- Last gear of a toy's walking drive, and one half of its slip clutch. It must drive the crankshaft up to 0.06 N·m and ride over beyond that, either way.
- Datum: shaft axis; Z along it from the toy's mid-plane.
- Driving pinion: acetal, 9 teeth, module 0.5, pressure angle 20 degrees, profile shifted outward by 0.4 module, 11.25 mm away, between Z -3 and 1.8. Ratio 4:1.
- Clutch disc: acetal, 12.8 mm across, face at Z 0.2, back at Z 1.2, on a 6.3 mm sleeve. Ten ridges, 4.4 to 6.25 mm from the axis, reach to Z -0.5 with 35-degree flanks and 0.3 mm tips.
- Spring: 9.4 mm inside, 11 mm outside, pressing toward +Z with 8 N.
- A crank's hub ends at Z -4.4.
- About 55 rpm walking, 67 unloaded; greased.
- 200,000 pieces a year.

The wheel has to turn with the disc, yet slide away from it when a leg is held. So it runs loose on the sleeve, with a 6.5 mm bore, and only its grooves drive.

Ten grooves match the ridges but are slightly deeper and longer, so contact is on the 35-degree flanks, where the torque is set. Its value depends on friction and has to be tested. To ride over, the wheel moves 0.6 mm. Its hub ends at Z -3.5, which leaves 0.9 mm before the crank. The teeth, from Z -2 to 1.2, stay within the pinion's length throughout.

The hub is 8.8 mm across and centres the spring. A 13.9 mm pocket takes the disc inside the gear's own width and leaves a rim of about 1.2 mm under the 36 teeth.

At the slip torque the teeth carry 0.06 N·m / 9 mm, under 7 N. Nylon bears that and runs well against acetal, at the pinion and in the clutch. The wheel is injection moulded, with pocket and grooves in one mould half and teeth in the other.

The part in CadQuery (millimetres):

```python
"""Crank wheel. Turns and slides on the clutch disc's sleeve; only its grooves drive the disc."""

import math
import cadquery as cq

DRAFT = 0.75
MODULE, PRESSURE, SHIFT, BACKLASH = 0.5, 20, 0.4, 0.05
WHEEL_TEETH = 36
WHEEL_Z = (-2, 1.2)
WHEEL_HUB_D, WHEEL_HUB_END, WHEEL_POCKET = 8.8, -3.5, (13.9, 0.1)  # the pocket's diameter and floor
CLUTCH_RADII, CLUTCH_FACE, CLUTCH_RIDGES, RIDGE_HIGH, RIDGE_TIP, RIDGE_SLOPE = (4.4, 6.4), 0.2, 10, 0.7, 0.3, 35
CLUTCH_SLEEVE_D = 6.3


def polar(at, length, way):
    """The point so far from another, in the direction way (degrees)."""
    return at[0] + length * math.cos(math.radians(way)), at[1] + length * math.sin(math.radians(way))


def post(d, z0, z1, flare=DRAFT):
    """A round post up along Z, d across at z0. It widens toward z1 by flare (degrees)."""
    high = z1 - z0
    return cq.Solid.makeCone(d / 2, d / 2 + high * math.tan(math.radians(flare)), high, cq.Vector(0, 0, z0))


def lead_in(d, z, size):
    """The chamfer at the mouth z of a bore that runs down along Z."""
    return post(d - 0.4, z - (size + 0.2), z + 0.1, 45)


def toothed(count, z0, z1):
    """A wheel with an involute outline and a tooth on +X, shifted inward."""
    shift, addendum = -SHIFT, 1
    pitch, angle = MODULE * count / 2, math.radians(PRESSURE)
    base, tip, root = pitch * math.cos(angle), pitch + MODULE * (addendum + shift), pitch - MODULE * (1.25 - shift)
    middle = (root + tip) / 2 + 0.1

    def flank(radius, tooth, way):
        roll = math.acos(min(base / radius, 1))
        half = (math.pi / 2 + 2 * shift * math.tan(angle) - BACKLASH / MODULE) / count + math.tan(angle) - angle - math.tan(roll) + roll
        return polar((0, 0), radius, 360 * tooth / count + way * math.degrees(half))

    outline = cq.Workplane("XY", origin=(0, 0, z0)).moveTo(*flank(root, 0, -1))
    for k in range(count):
        outline = (
            outline.threePointArc(flank(middle, k, -1), flank(tip, k, -1))
            .lineTo(*flank(tip, k, 1))
            .threePointArc(flank(middle, k, 1), flank(root, k, 1))
        )
        if k < count - 1:
            outline = outline.lineTo(*flank(root, k + 1, -1))
    return outline.close().extrude(z1 - z0)


def ridges(grow=0.0):
    """The clutch's ridges, or grown in length and depth the grooves that they lie in."""
    (inner, outer), run = CLUTCH_RADII, 1 / math.tan(math.radians(RIDGE_SLOPE))
    tip, root, deep = RIDGE_TIP / 2 - grow * run / 4, RIDGE_TIP / 2 + RIDGE_HIGH * run, CLUTCH_FACE - RIDGE_HIGH - grow / 4
    ridge = (
        cq.Workplane("YZ", origin=(inner - grow, 0, 0))
        .polyline([(-tip, deep), (tip, deep), (root, CLUTCH_FACE), (-root, CLUTCH_FACE)])
        .close()
        .extrude(outer - inner - 0.15 + 2 * grow)
        .val()
    )
    return cq.Workplane("XY").polarArray(0, 0, 360, CLUTCH_RIDGES).eachpoint(lambda loc: ridge.moved(loc))


(pocket, floor), bore = WHEEL_POCKET, CLUTCH_SLEEVE_D + 0.2

result = (
    toothed(WHEEL_TEETH, *WHEEL_Z)
    .union(post(WHEEL_HUB_D, WHEEL_HUB_END, WHEEL_Z[0]))
    .cut(post(pocket, floor, WHEEL_Z[1]))
    .cut(ridges(0.2))
    .cut(cq.Workplane("XY", origin=(0, 0, WHEEL_HUB_END)).circle(bore / 2).extrude(WHEEL_Z[1] - WHEEL_HUB_END))
    .cut(lead_in(bore, floor, 0.3))
)
```
